Please design the toggle link for a gate valve's closing drive. It joins a pin on the rising drive plate to a pin on the door's lever. When the two pins stand level, the link is straight across and holds the door shut.

Measured from the drive pin's axis, the lever pin lies 24 mm away. Both pins are hardened steel, 10 mm in diameter. Along the pins, the free space runs from the plate's end face to the track roller's washer, 10.2 mm. With the link level, the lever's underside passes 12 mm above the pins' axes.

The link carries 2.3 kN in compression when shut, for days at a time, and a light pull on opening. It swings 24 degrees each stroke, greased, at up to 117 °C, for a million cycles. Two go in each valve, 600 a year.

A heavily loaded joint that swings only 24 degrees suits a plain bearing. If the link itself is bronze, no bushes are needed. CuAl10 on hardened pins does this: 2.3 kN over a 10 x 10 mm bore is 23 MPa.

The link is 10 mm thick, which nearly fills the 10.2 mm space and gives the bores as much length as possible. Its outline is a plain slot shape, 18 mm wide and 42 mm long. That leaves 4 mm of metal around each hole and 3 mm below the lever.

The holes are reamed to 10.03 mm. Their spacing sets how far the door is pressed, so both are made in one set-up on the mill. The outline carries no fit and needs only an ordinary milling cut.

CAD program (build123d, mm):

```python
"""Link plate."""

from collections import namedtuple
from math import radians, tan
from build123d import *

LINK_L = 24
LINK_W = 10
LINK_T = 18
PIN_BORE = 10.03
LEAD_ANGLE = 30
PITCH = {3: 0.5, 4: 0.7, 5: 0.8, 6: 1, 8: 1.25, 12: 1}
Y = Vector(0, 1, 0)
STANDING = (Align.CENTER, Align.CENTER, Align.MIN)
Holes = namedtuple("Holes", "kind spots way d depth through seat lead_in", defaults=(False, None, 0))


def grid(xs, ys, zs):
    return [(x, y, z) for x in xs for y in ys for z in zs]


def pilot(holes):
    """Diameter and depth of the drilled hole under a thread or a reamed seat."""
    if holes.kind == "tap":
        return round(holes.d - PITCH[holes.d], 1), holes.depth + 1.6 * PITCH[holes.d]
    return (round(holes.d) - 0.2, holes.depth + 0.6) if holes.kind == "ream" else (holes.d, holes.depth)


LINK_HOLES = [Holes("ream", grid((0, LINK_L), [LINK_W / 2], [0]), -Y, PIN_BORE, LINK_W, True)]


def flared(d, lead_in):
    return d / 2 + lead_in * tan(radians(LEAD_ANGLE))


def sink(table):
    """Cuts a table of holes into the part being built."""
    for holes in table:
        with Locations(*[Plane(spot, z_dir=holes.way) for spot in holes.spots]):
            for d, depth in sorted({(holes.d, holes.depth), None if holes.through else pilot(holes), holes.seat} - {None}):
                Cylinder(d / 2, depth, align=STANDING, mode=Mode.SUBTRACT)
            if holes.lead_in:
                Cone(flared(holes.d, holes.lead_in), holes.d / 2, holes.lead_in, align=STANDING, mode=Mode.SUBTRACT)


with BuildPart() as part:
    with BuildSketch(Plane.XZ), Locations((LINK_L / 2, 0)):
        SlotCenterToCenter(LINK_L, LINK_T)
    extrude(amount=LINK_W / 2, both=True)
    sink(LINK_HOLES)

result = part.part
```
